Two of these, side by side, guide each lifting foot of a sand-core gripper through a 25 mm stroke. They join the foot to a cap above it, in 14 mm seats whose floors are 272 mm apart, the foot's with a 6.6 mm screw hole through it, and slide in plain bushes of 14 mm bore, 15 mm long and 175 mm between centres. The foot's off-centre load puts up to 550 N on each bush; if the foot strikes a core, 4,520 N acts across the pair, 39 mm below the mouth of the lower bush. Sand is wiped off at both ends, and forty are needed a year.

The rod needs a hard surface for sand and bushes, and a core that can still be tapped. Induction-hardened shafting has both, so it is bought as bar, faced to length, tapped and ground.

The strike decides whether 14 mm is enough. Shared by two rods, it bends each with 2,260 × 39 / 267 = 330 MPa, which hardened shafting bears. In normal work the bushes see at most 550 / (14 × 15) = 2.6 MPa.

It is ground to 13.96 mm, a running fit in the bushes. The length is 271.5 mm, 0.5 mm short of the seats' floors, so one screw pulls it down hard in the foot while the other end stays free in the cap. Both ends have the same M6 thread, 12 mm deep, and a 0.5 mm chamfer, so it can't be fitted the wrong way up.

The part in build123d (millimetres):

```python
"""Guide rod. Both ends are alike, so it goes in either way up."""

import math
from build123d import *

PITCH = {4: 0.7, 5: 0.8, 6: 1, 8: 1.25, 10: 1.5, 12: 1.75, 16: 2}
TAP_DRILL = {4: 3.3, 5: 4.2, 6: 5, 8: 6.8, 16: 14}
DRILL_POINT = 140
LEAD_IN = 0.5
TOWER_H = 284
DECK_T = 12
ROD_D = 14
ROD_SEAT = 6
ROD_FIT = 0.04
ROD_PLAY = 0.5
ROD_THREAD = 12
ROD_L = TOWER_H - 2 * (DECK_T - ROD_SEAT) - ROD_PLAY
UP, DOWN = (Align.CENTER, Align.CENTER, Align.MIN), (Align.CENTER, Align.CENTER, Align.MAX)
CUT = Mode.SUBTRACT


def at(origin, axis, across=None):
    """The place at origin whose z points along axis, and whose x points across."""
    return Plane(origin=origin, x_dir=across, z_dir=axis).location


def bored(d, depth):
    Cylinder(d / 2, depth, align=DOWN, mode=CUT)


def drilled(d, depth):
    bored(d, depth)
    with Locations((0, 0, -depth)):
        Cone(0, d / 2, d / 2 / math.tan(math.radians(DRILL_POINT / 2)), align=DOWN, mode=CUT)


def tapped(size, depth):
    bored(size, depth)
    drilled(TAP_DRILL[size], depth + 2 * PITCH[size])


with BuildPart() as rod:
    Cylinder((ROD_D - ROD_FIT) / 2, ROD_L, align=UP)
    chamfer(rod.edges().filter_by(GeomType.CIRCLE), LEAD_IN)
    with Locations((0, 0, ROD_L), at((0, 0, 0), (0, 0, -1))):
        tapped(6, ROD_THREAD)

result = rod.part
```
